- Job: a vent grille that closes the window in the left side of a mower's outer shell. Air passes, clippings stay out.
- The shell is ASA, 3.6 mm thick and doubly curved; its skin is supplied as a surface.
- Window, seen from the side (x from the drive axle, z from the lawn, mm): the outline (-144, 119), (-130, 120), (-122, 149), (-102, 191), (-71, 217), (-76, 230), (-99, 237), (-118, 206), (-134, 160), with corner radii of 2, 3, 90, 90, 6, 10, 11, 60 and 150 in that order, drawn in by about 1.6. Its walls open outward by 0.6°.
- It goes in from outside and must hide the window's edge.
- Loads: hosing and brushing past hedges. Full sun.
- 100,000 a year, plus as many mirrored ones for the right side.

The grille has to follow a curved skin and carry a field of small holes, which a moulding gives in one shot. ASA stands the sun and bonds well to a shell of the same kind.

A plug enters the window with a few tenths of a millimetre of play. Round it a flange laps the shell by about 1.5 mm and hides the edge; it stands 2 mm proud and leaves 0.1 mm under it for adhesive.

Inside the frame the face is sunk 2 mm below the skin, with a floor 2 mm thick. The holes sit at 4.2 mm pitch in staggered rows and measure about 2.7 mm at the floor, so 1.5 mm of plastic stays between them. They all point straight sideways and widen outward by 1.2° a side, so fixed pins in the tool can form them without slides. A plain facet without holes crosses the upper end. Solid, from 0.7 mm above the skin to the back of the floor 4 mm below it, it would be 4.7 mm of ASA beside a 2 mm floor, which would leave a sink mark in the visible face and lengthen the cycle. So the facet is cored 2.7 mm deep from behind: 2 mm stays under its face and in its flank toward the holes, and about 2 mm toward the window's edge. The pocket points straight sideways too and widens inward by at least 0.6° a side, so it needs no slide.

CAD program (build123d, mm):

```python
"""Left scoop."""

import functools
import math
from build123d import *

DRAFT = 0.6  # least draft of mouldings, degrees
SHELL_NET = (
    ((-458, 0, 80), (-457, 50, 80), (-451, 100, 80), (-434, 137, 80), (-409, 163, 80), (-386, 175, 80), (-365, 181, 80), (-345, 185, 80)),
    ((-457, 0, 150), (-455, 50, 150), (-449, 100, 150), (-431, 134, 150), (-407, 158, 146), (-385, 168, 133), (-358, 177, 110), (-335, 185, 80)),
    ((-454, 0, 165), (-452, 50, 165), (-446, 98, 165), (-428, 129, 166), (-403, 152, 166), (-378, 164, 151), (-349, 175, 120), (-323, 186, 80)),
    ((-425, 0, 179), (-424, 50, 178), (-421, 98, 177), (-406, 129, 177), (-389, 151, 176), (-365, 163, 159), (-337, 175, 126), (-310, 186, 80)),
    ((-365, 0, 206), (-365, 55, 205), (-364, 105, 201), (-360, 134, 196), (-351, 154, 189), (-335, 163, 169), (-312, 175, 133), (-290, 187, 80)),
    ((-295, 0, 229), (-295, 55, 228), (-295, 108, 224), (-294, 137, 219), (-291, 157, 209), (-283, 165, 179), (-270, 176, 138), (-258, 188, 80)),
    ((-220, 0, 247), (-220, 55, 246), (-220, 110, 242), (-220, 139, 238), (-220, 159, 226), (-218, 166, 191), (-214, 177, 142), (-210, 189, 80)),
    ((-160, 0, 257), (-160, 55, 256), (-160, 110, 253), (-159, 139, 250), (-156, 159, 237), (-155, 166, 197), (-163, 177, 144), (-168, 190, 80)),
    ((-120, 0, 261), (-120, 55, 260), (-120, 110, 256), (-114, 139, 252), (-108, 157, 239), (-110, 165, 200), (-134, 177, 147), (-148, 191, 80)),
    ((-88, 0, 263), (-88, 55, 262), (-88, 110, 259), (-84, 140, 254), (-80, 168, 238), (-90, 200, 223), (-121, 203, 150), (-130, 206, 80)),
    ((-45, 0, 265), (-45, 55, 264), (-45, 110, 261), (-45, 141, 257), (-48, 177, 245), (-58, 204, 230), (-85, 207, 160), (-95, 210, 80)),
    ((15, 0, 266), (15, 55, 265), (15, 108, 263), (15, 141, 259), (15, 176, 247), (15, 204, 228), (15, 207, 160), (15, 210, 80)),
    ((75, 0, 266), (75, 52, 265), (72, 104, 263), (70, 140, 260), (69, 171, 248), (71, 202, 214), (78, 206, 155), (80, 209, 80)),
    ((122, 0, 263), (121, 50, 262), (118, 100, 260), (112, 135, 258), (108, 164, 244), (105, 192, 203), (104, 201, 150), (103, 206, 80)),
    ((149, 0, 257), (147, 48, 255), (142, 96, 252), (138, 128, 249), (131, 153, 231), (123, 176, 192), (120, 192, 145), (117, 200, 80)),
    ((164, 0, 206), (163, 48, 205), (159, 96, 204), (152, 129, 200), (144, 153, 185), (135, 174, 160), (129, 187, 125), (126, 195, 80)),
    ((175, 0, 80), (174, 48, 80), (170, 96, 80), (162, 130, 80), (153, 154, 80), (144, 173, 80), (137, 184, 80), (133, 190, 80)),
)
WHEEL_R = 102
AXLE_Z = WHEEL_R
SCOOP = ((-144, 119, 2), (-130, 120, 3), (-122, 149, 90), (-102, 191, 90), (-71, 217, 6), (-76, 230, 10), (-99, 237, 11), (-118, 206, 60), (-134, 160, 150))  # x, z, radius
SCOOP_LAP, SCOOP_FRAME, SCOOP_PROUD, SCOOP_DEPTH, SCOOP_WALL, SCOOP_DRAFT = 1.6, 3.2, 2, 2, 2, 1.2
SCOOP_BROW, BROW_PROUD = ((-103, 244), (-89, 228, 10), (-86, 212, 2), (-62, 215), (-62, 244)), 0.7  # the plain facet over the mesh
MESH_PITCH, MESH_HOLE = 4.2, 2.8
DISC_X = -190
SIDE = Plane.XZ  # sketches of x and z; its normal points to -y


def slope(degrees):
    return math.tan(math.radians(degrees))


def outline(corners, z=0.0, grow=0.0):
    """A closed wire through rounded corners (x, y, radius), moved outward by grow."""
    points = [Vector(c[0], c[1], z) for c in corners]
    way = math.copysign(1, sum(a.cross(b).Z for a, b in zip(points, points[1:] + points[:1])))
    bends = []
    for k, (p, corner) in enumerate(zip(points, corners)):
        a, b = (p - points[k - 1]).normalized(), (points[(k + 1) % len(points)] - p).normalized()
        turn = math.atan2(a.cross(b).Z, a.dot(b)) * way
        p += Vector(a.Y + b.Y, -a.X - b.X) * (way * grow / (1 + a.dot(b)))
        reach = max(corner[2] + math.copysign(1, turn) * grow, 0.3) * math.tan(abs(turn) / 2) if corner[2:] and corner[2] else 0
        bends.append((p - a * reach, a, p + b * reach, reach))
    edges = []
    for (start, heading, end, reach), following in zip(bends, bends[1:] + bends[:1]):
        edges += ([Edge.make_tangent_arc(start, heading, end)] if reach else []) + [Edge.make_line(end, following[0])]
    return Wire(edges)


def slab(corners, z0, z1, grow=0.0, draft=0.0, on=Plane.XY):
    """An outline at z0, grown by grow, that runs to z1 and narrows on its way by the draft."""
    if not draft:
        return on * Solid.extrude(Face(outline(corners, z0, grow)), (0, 0, z1 - z0))
    return on * Solid.make_loft([outline(corners, z0, grow), outline(corners, z1, grow - abs(z1 - z0) * slope(draft))], ruled=True)


def peg(x, y, z0, z1, d, draft=DRAFT, on=Plane.XY):
    """A boss or hole of diameter d at z0 that narrows toward z1 by the draft."""
    base, height = Plane((x, y, z0), x_dir=(0.6, 0.8, 0), z_dir=(0, 0, z1 - z0)), abs(z1 - z0)
    return on * (Solid.make_cone(d / 2, d / 2 - height * slope(draft), height, base) if draft else Solid.make_cylinder(d / 2, height, base))


def along(poles, t):
    """The point at t on the uniform cubic B-spline of these poles, which ends in the first and the last, and its heading there."""
    padded = [poles[0] * 2 - poles[1], *poles, poles[-1] * 2 - poles[-2]]
    k = min(int(t), len(poles) - 2)
    s = t - k
    weights = ((1 - s) ** 3, 3 * s**3 - 6 * s**2 + 4, -3 * s**3 + 3 * s**2 + 3 * s + 1, s**3), (-3 * (1 - s) ** 2, 9 * s**2 - 12 * s, -9 * s**2 + 6 * s + 3, 3 * s**2)
    return [sum((p * (w / 6) for p, w in zip(padded[k:], row)), Vector()) for row in weights]


@functools.cache
def spots(net, steps):
    """Rows of points on the skin of a net, each with the outward normal."""
    columns = list(zip(*([Vector(x, -y, z) for x, y, z in row[:0:-1]] + [Vector(p) for p in row] for row in net)))
    rows = []
    for i in range((len(net) - 1) * steps + 1):
        poles, rates = zip(*(along(column, i / steps) for column in columns))
        rows.append([(p, along(rates, t)[0].cross(heading).normalized()) for t in (j / 2 for j in range(2 * len(columns) - 1)) for p, heading in [along(poles, t)]])
    (p, normal), middle = rows[len(rows) // 2][len(columns) - 1], Vector(DISC_X, 0, AXLE_Z)
    way = math.copysign(1, normal.dot(p - middle))
    return [[(p, n * way) for p, n in row] for row in rows]


@functools.cache
def skin(net, grow=0.0):
    """The solid under the skin of a net, moved outward by grow."""
    rows, sections = spots(net, 3), []
    for row in rows:
        level = lambda k: row is rows[0] or row is rows[-1] or k in (0, len(row) - 1)  # the skin's borders keep their height
        points = [p + (Vector(n.X, n.Y) if level(k) else n) * grow for k, (p, n) in enumerate(row)]
        sections.append(Wire([Edge.make_spline(points, parameters=list(range(len(points)))), Edge.make_line(points[-1], points[0])]))
    return Solid.make_loft(sections)


def scoop_prism(grow, draft=-DRAFT):
    """The scoop's outline driven through the shell's left side."""
    return slab(SCOOP, 135, 215, grow, draft, on=SIDE)


def mesh_holes():
    field, brow = Face(outline(SCOOP, grow=-SCOOP_FRAME - MESH_HOLE / 2 - 0.7)), Face(outline(SCOOP_BROW, grow=MESH_HOLE / 2 + 1))
    box, rise = field.bounding_box(), MESH_PITCH * math.sqrt(3) / 2
    grid = [(box.min.X + (i + j % 2 / 2) * MESH_PITCH, box.min.Y + 0.5 + j * rise) for i in range(int(box.size.X / MESH_PITCH) + 1) for j in range(int(box.size.Y / rise) + 1)]
    floor = skin(SHELL_NET, -SCOOP_DEPTH - SCOOP_WALL / 2)
    out = lambda x, z: max(p.Y for p, _ in floor.find_intersection_points(Axis((x, 0, z), (0, 1, 0))))
    return [peg(x, z, y - 10, y + 10, MESH_HOLE - 0.5, -SCOOP_DRAFT, on=SIDE) for x, z in grid if field.is_inside((x, z, 0)) and not brow.is_inside((x, z, 0)) for y in [out(x, z)]]


@functools.cache
def make_left_scoop():
    with BuildPart() as scoop:
        add((scoop_prism(-SCOOP_LAP - 1.4, -SCOOP_DRAFT) & skin(SHELL_NET, SCOOP_PROUD / 2)) - skin(SHELL_NET, -SCOOP_DEPTH - SCOOP_WALL))
        add((scoop_prism(0.5, DRAFT) & skin(SHELL_NET, SCOOP_PROUD)) - skin(SHELL_NET, 0.1))
        brow = slab(SCOOP_BROW, 135, 215, 1.3, SCOOP_DRAFT, on=SIDE) & skin(SHELL_NET, BROW_PROUD)
        add(scoop_prism(-SCOOP_FRAME - 1.3, -SCOOP_DRAFT) - brow - skin(SHELL_NET, -SCOOP_DEPTH), mode=Mode.SUBTRACT)
        # a pocket from behind leaves the facet as thick as the floor
        pocket = slab(SCOOP_BROW, 135, 215, 1.3 - SCOOP_WALL, SCOOP_DRAFT, on=SIDE) & skin(SHELL_NET, BROW_PROUD - SCOOP_WALL)
        add(pocket & scoop_prism(-SCOOP_LAP - SCOOP_WALL, DRAFT), mode=Mode.SUBTRACT)
        add(mesh_holes(), mode=Mode.SUBTRACT)
    return scoop.part


result = make_left_scoop()
```
